This backbone of a facade-washing head spans 744 mm between two end plates and shrouds a wet 60 mm brush; 200 a year. From the brush's axis at mid-length (x forward, y along it, z off the wall), a 32 mm motor lies at x -35.5, z 32.3 and a 12 mm spray pipe at x 34, z 34. Four sprung posts stand on its top at z 53, x -24 and 14, y ±221, each with a 7.9 mm pilot and four M3 screws on a 22 mm circle, and bring 10 N and 1.7 N m. M4 screws hold the end plates at (x, z) = (-5, 47), (33, 46), (-54, 6) and (44, 6); two rubber strips with 5 mm beads hang at (-55, -8) and (49, -8); leads enter from behind at y ±205, z 21 in grommets for 16 mm holes in 2 mm wall, and an M10 x 1 socket screws into the top from below at x -21, y 100, and hangs 12 mm under it. At the strips' height a hood leaves 63 mm behind the axis and 56 ahead.

Nearly everything here runs the full length, so I put it in one 6063-T6 extrusion, anodised against the wet. The section is an open shroud with a 3 mm roof for the posts and 2 mm walls, as the grommets ask. The roof's underside passes 1.7 mm above the motor.

Four 9 mm bosses in the section meet the end plates' screws; they are tapped M4, 12 mm deep, at each end. Each lower edge carries a keyhole groove with a 5.6 mm bore and a 2.6 mm slot, so a rubber strip slides in from the end and needs no screws.

After sawing, a jig places the cross holes. Each post has an 8 mm reamed hole for its pilot, which sets its position, and four 3.4 mm holes that only clamp. The lead holes are 16 mm, and the roof is tapped M10 x 1 for the socket.

The model, in build123d:

```python
"""Head beam, drawn in the robot's coordinates: the wall is at z = 0 and the brush's axis at x = 396, z = 30."""

from functools import cache
from math import cos, radians, sin
from build123d import *

def ring_of(diameter, count, first=0, centre=(0, 0)):
    angles = [radians(first + k * 360 / count) for k in range(count)]
    return [(centre[0] + diameter / 2 * cos(a), centre[1] + diameter / 2 * sin(a)) for a in angles]


CLEAR = {2.5: 2.9, 3: 3.4, 4: 4.5, 5: 5.5, 6: 6.6}
SIDES = (1, -1)
POST_X = (372, 410)
POST_Y = 221
POST_SEAT_Z = 84.5
SEAT_WALL = 1.5  # the hood's sheet, thinned where it lies between the beam and the posts' flanges
POSTS = [(x, s * POST_Y) for s in SIDES for x in POST_X]
POST_CIRCLE = 22
POST_PILOT = (8, 2.5)
POST_SCREWS = [p for post in POSTS for p in ring_of(POST_CIRCLE, 4, 45, post)]
HEAD_LEADS = [(s * 205, 51) for s in SIDES]
HOOD_END_SCREWS = [(342, 36), (440, 36)]
GROMMET_HOLE = 16
BEAM_TOP = POST_SEAT_Z - SEAT_WALL
HEAD_Y = 372
BEAM_WALLS = [(339, 18), (339, 73, 5), (348, BEAM_TOP, 4), (431, BEAM_TOP, 6), (443, 62, 20), (448, 18), (446, 18), (441.1, 61.4, 18), (429.8, BEAM_TOP - 3, 3), (349, BEAM_TOP - 3, 2), (341, 72, 3), (341, 18)]
BEAM_PORTS, BLADES, BLADE_BEAD = [(391, 77), (429, 76)], [(341, 22), (445, 22)], 5
ROOF_SOCKET_AT = (375, 100)


def outline(points):
    """A closed outline through points (u, v); a third number rounds that corner."""
    with BuildSketch(mode=Mode.PRIVATE) as sketch:
        corners = [p[:2] for p in points]
        turn = sum(a[0] * b[1] - b[0] * a[1] for a, b in zip(corners, corners[1:] + corners[:1]))
        Polygon(*(corners if turn > 0 else corners[::-1]), align=None)
        for u, v, radius in (p for p in points if len(p) == 3 and p[2] > 0):
            fillet(sketch.vertices().sort_by_distance((u, v, 0))[0], radius)
    return sketch.sketch


def across(axis, at):
    """The sketch plane square to an axis; its coordinates are the other two, in the order x, y, z."""
    return {"x": Plane.YZ.offset(at), "y": Plane.XZ.offset(-at), "z": Plane.XY.offset(at)}[axis]


def pad(sketch, axis, start, end, mode=Mode.ADD):
    """Extrudes a sketch, or an outline's points, along an axis from start to end."""
    sketch = outline(sketch) if isinstance(sketch, list) else sketch
    way = {"x": (1, 0, 0), "y": (0, 1, 0), "z": (0, 0, 1)}[axis]
    return extrude(across(axis, min(start, end)) * sketch, amount=abs(end - start), dir=way, mode=mode)


def pocket(sketch, axis, start, end):
    return pad(sketch, axis, start, end, Mode.SUBTRACT)


def circles(d, spots=((0, 0),)):
    with BuildSketch(mode=Mode.PRIVATE) as sketch:
        with Locations(*spots):
            Circle(d / 2)
    return sketch.sketch


def oblongs(length, width, radius=0, spots=((0, 0),)):
    with BuildSketch(mode=Mode.PRIVATE) as sketch:
        with Locations(*spots):
            RectangleRounded(length, width, radius) if radius else Rectangle(length, width)
    return sketch.sketch


def holes(d, spots, axis, start, end):
    """Holes along an axis; a tapped hole is drawn at the thread's major diameter."""
    return pocket(circles(d, spots), axis, start, end)


def beam_section():
    """A shroud over the brush, with four screw bosses and a keyhole groove in each lower edge."""
    with BuildSketch(mode=Mode.PRIVATE) as section:
        add(outline(BEAM_WALLS))
        add(circles(9, BEAM_PORTS + HOOD_END_SCREWS))
        add(oblongs(BLADE_BEAD + 4.6, 10, 2, [(x, z - 0.5) for x, z in BLADES]))
        add(circles(BLADE_BEAD + 0.6, BLADES), mode=Mode.SUBTRACT)
        add(oblongs(2.6, 8, 0, [(x, z - 4) for x, z in BLADES]), mode=Mode.SUBTRACT)
    return section.sketch


@cache
def make_head_beam():
    with BuildPart() as beam:
        pad(beam_section(), "y", -HEAD_Y, HEAD_Y)
        holes(CLEAR[3], POST_SCREWS, "z", BEAM_TOP - 4, BEAM_TOP)
        holes(POST_PILOT[0], POSTS, "z", BEAM_TOP - 4, BEAM_TOP)
        holes(GROMMET_HOLE, HEAD_LEADS, "x", 335, 343)
        holes(10, [ROOF_SOCKET_AT], "z", BEAM_TOP - 4, BEAM_TOP)  # M10 x 1
        for side in SIDES:
            holes(4, BEAM_PORTS + HOOD_END_SCREWS, "y", side * (HEAD_Y - 12), side * HEAD_Y)
    return beam.part


result = make_head_beam()
```
